Two of these beams carry the lifting unit of a dipping machine, side by side across the cabinet. Positions are from the beam's middle.

- Fits between two bearers 560 mm apart, flush with their 25 mm height.
- Each end is held by an M6 x 20 screw that comes through a 2.2 mm lip of the bearer.
- A flat metal plate lies on top. Two M5 x 35 screws with 10 mm washers reach it from below, at -38 and +124 mm on both beams.
- Fitters should not be able to put it in the wrong way round.
- One beam also takes push-in cable clips, made for a 6.5 mm slot, on an upright side.
- Load: the unit weighs 70 N; assume all of it at the middle of one beam.
- Dry space under a wet deck. 40 a year.

The clips ask for a 6.5 mm slot and the bearers for a height of 25 mm, so I saw the beam from 25 mm slotted profile in 6063 and anodise it. Length is 560 mm, and both ends of the core are tapped M6 for 22 mm, deeper than the 17.8 mm that the screws reach.

The plate needs holes at -38 and +124 mm only. I drill 5.5 mm holes at ±38 and ±124 mm, so the beam fits either way round. Two more holes in the jig cost less than one beam taken out again. They run through the slot mouths, where no outer metal is lost, and the 10 mm washers bridge the 6.5 mm mouth below. Rolled a quarter turn, the beam would still take its end screws, but its holes would lie level and miss the plate. So both beams must be screwed to the plate first, and to the bearers after that.

With 70 N in the middle the moment is 70 x 560 / 4 = 9,800 N·mm. The drilled section's modulus is about 1,450 mm³, which gives 7 MPa, and the beam sags about 0.2 mm.

The part in build123d (millimetres):

```python
"""Cross rail, drawn along z from its middle; y is upright in the cabinet."""

from build123d import *

WIDTH = 610
PROFILE = 25
PROFILE_CORNER = 2
SLOT, LIP, SLOT_DEPTH, CAVITY, CAVITY_DEPTH, SLOT_FLOOR, CORE = 6.5, 2.2, 7.5, 13.8, 4.2, 7.2, 5
RAIL_L = WIDTH - 2 * PROFILE
END_THREAD = 22
PLATE_SCREW_X = (-38, 124)
CLEAR = {3: 3.6, 4: 4.5, 5: 5.5, 6: 6.6}
X, Y, Z = Vector(1, 0, 0), Vector(0, 1, 0), Vector(0, 0, 1)
UP, CUT, SIDES = (Align.CENTER, Align.CENTER, Align.MIN), Mode.SUBTRACT, (-1, 1)


def at(origin, z=Z, x=None):
    """A place whose own z points along z."""
    return Location(Plane(origin, x_dir=x or (Y if abs(Vector(z).X) > 0.9 else X), z_dir=z))


def drum(d, z0, z1, centre=(0, 0), mode=Mode.ADD):
    with Locations((*centre, z0)):
        Cylinder(d / 2, z1 - z0, align=UP, mode=mode)


def slot_outline():
    face = PROFILE / 2
    half = [(SLOT / 2, face), (SLOT / 2, face - LIP), (CAVITY / 2, face - LIP), (CAVITY / 2, face - CAVITY_DEPTH), (SLOT_FLOOR / 2, face - SLOT_DEPTH)]
    return half + [(-x, y) for x, y in reversed(half)]


def profile_section():
    with BuildSketch() as section:
        RectangleRounded(PROFILE, PROFILE, PROFILE_CORNER)
        Circle(CORE / 2, mode=CUT)
        with PolarLocations(0, 4):
            Polygon(*reversed(slot_outline()), align=None, mode=CUT)
    return section.sketch


CROSS_RAIL_HOLES = [side * x for x in PLATE_SCREW_X for side in SIDES]
length = RAIL_L
holes = CROSS_RAIL_HOLES
d = CLEAR[5]
way = Y

with BuildPart() as part:
    extrude(profile_section(), length / 2, both=True)
    with Locations(at((0, 0, length / 2)), at((0, 0, -length / 2), -Z)):
        drum(6, -END_THREAD, 0, mode=CUT)
    for z in holes:
        with Locations(at((0, 0, z), way)):
            Hole(d / 2)

result = part.part
```
